A 5 mm rotor mast passes up through a ball bearing whose top face is our datum. The bearing's inner ring is 6.9 mm across. Something on the mast must rest on that ring and stop the mast from dropping, without touching the outer ring or shields. Its load is the rotor's own weight plus down-thrust, together about 10 N, while it spins at 2,710 rpm.

Space above is tight. A swashplate pivots about a point on the mast that comes down to 11.8 mm over the datum, and it tilts 10° any way. Its hollow skirt reaches 9.5 mm below that point. The skirt is 15.4 mm across inside at its mouth and narrows to 13 mm at 6.5 mm higher up. Height must be adjustable at assembly. We build 120 a year.

Height has to be set at assembly, so this is a plain ring with one set screw instead of a pinned or shouldered stop. It is turned from 6061-T6 and reamed to 5.03 mm, an easy slide on the mast.

A nose 6.9 mm across and 0.3 mm high touches only the bearing's inner ring. The body is 11 mm across, which gives the M3 thread 3 mm of wall, so a 3 mm long screw ends flush.

The skirt sets the rest. At 4.8 mm high, with a 0.6 mm chamfer on the top edge, the collar clears the tilted skirt by 0.4 mm at its lowest point. The screw sits 2.55 mm up, midway along the body.

The part in CadQuery (millimetres):

```python
"""Mast collar."""

import cadquery as cq

MAST_FIT = 5.03
RING_D = 6.9
COLLAR_D, COLLAR_H, COLLAR_NOSE, COLLAR_EDGE = 11, 4.8, 0.3, 0.6

COLLAR_PROFILE = [
    (RING_D / 2, 0),
    (RING_D / 2, COLLAR_NOSE),
    (COLLAR_D / 2, COLLAR_NOSE),
    (COLLAR_D / 2, COLLAR_H - COLLAR_EDGE),
    (COLLAR_D / 2 - COLLAR_EDGE, COLLAR_H),
]
COLLAR_SCREW = (COLLAR_H + COLLAR_NOSE) / 2

collar = (
    cq.Workplane("XZ")
    .polyline([(MAST_FIT / 2, 0), *COLLAR_PROFILE, (MAST_FIT / 2, COLLAR_H)])
    .close()
    .revolve(360, (0, 0, 0), (0, 1, 0))
)
screw_hole = cq.Workplane("XZ", origin=(0, 0, COLLAR_SCREW)).circle(3 / 2).extrude(-COLLAR_D)

result = collar.cut(screw_hole)
```
